Background: a drone's stabilised camera unit (28 g) hangs on four rubber isolators. This part holds their upper ends and is fixed in a bay under the nose.

Datum: midway between the two bosses it is screwed to; x points forward.
- Bosses at y ±11.2 mm, for 1.7 mm screws from below.
- Isolators at x 5.6 and 18.4, y ±11.9. They button into 3.2 mm holes and tear on sharp edges. Their grooves will be moulded to suit this part.
- A 4 mm safety post at x 12, y 11 passes freely, with 0.9 mm all round. Its 8 mm washer above must not pass.
- A flat lead of four 0.6 mm wires passes up near x 12, y -11.
- The bay ends 6 mm behind the datum and 22.8 ahead. Its half width is 16.5, narrowing to 13.6 over the last 2.5 mm.
- Parcel drop: the post's washer lands on this part and pulls it down with 27 N.
- The unit is hung from it on the bench first.
- 100,000 a year.

All the neighbours lie in one plane, so a flat plate does the job: 24.3 x 30.8 mm, with 3 mm corners that clear the narrowing front of the bay.

The drop bends it most at the screw line: 27 x 12 ≈ 324 N·mm. The post is almost in line with one boss, so I count only that half of the plate, 15.4 mm less the 1.9 mm screw hole. At 0.91 mm thick the stress is 324 / (13.5 x 0.91² / 6) ≈ 174 N/mm². 5052-H32 yields near 190, so the drop must be tested. Aluminium keeps the plate under 2 g.

The post's hole is 4 + 2 x 0.9 = 5.8 mm, well under the 8 mm washer. A second hole of that size on the other side lets the lead through. The isolators have four 3.2 mm holes.

One stroke pierces and blanks the plate. It is then tumbled, because a burr would cut the rubber.

The part in build123d (millimetres):

```python
"""Gimbal carrier. The gimbal is hung from it on the bench. The catch passes through one large hole, the lead through the other.
The origin is the middle of the plate's underside, 9.65 mm ahead of the datum. The constants count x from the drone's own origin, which puts the datum at x 66.2."""

from build123d import *

COVER_SCREW = (1.7, 5, 3.2, 1.4)
ISOLATORS = [(71.8, 11.9), (84.6, 11.9)]
ISOLATOR_NECK = 3.2
CARRIER, CARRIER_SCREWS = (63.7, 88, 15.4, 48, 0.91), [(66.2, 11.2)]  # x, x, half width, underside z, thickness
CATCH_AT = (78.2, 11)
CATCH_D = 4
CATCH_PLAY = (0.9, 1.2)


def pairs(*spots):
    return [(x, side * y) for x, y in spots for side in ((1, -1) if y else (1,))]


def middle(board):
    return (board[0] + board[1]) / 2


def board_holes(board, screws):
    return [(x - middle(board), y) for x, y in pairs(*screws)]


x0, x1, half, _, thick = CARRIER
with BuildPart() as carrier:
    with BuildSketch():
        RectangleRounded(x1 - x0, 2 * half, 3)
        for spots, d in ((ISOLATORS, ISOLATOR_NECK), ([CATCH_AT], CATCH_D + 2 * CATCH_PLAY[0]), (CARRIER_SCREWS, COVER_SCREW[0] + 0.2)):
            with Locations(board_holes(CARRIER, spots)):
                Circle(d / 2, mode=Mode.SUBTRACT)
    extrude(amount=thick)

result = carrier.part
```
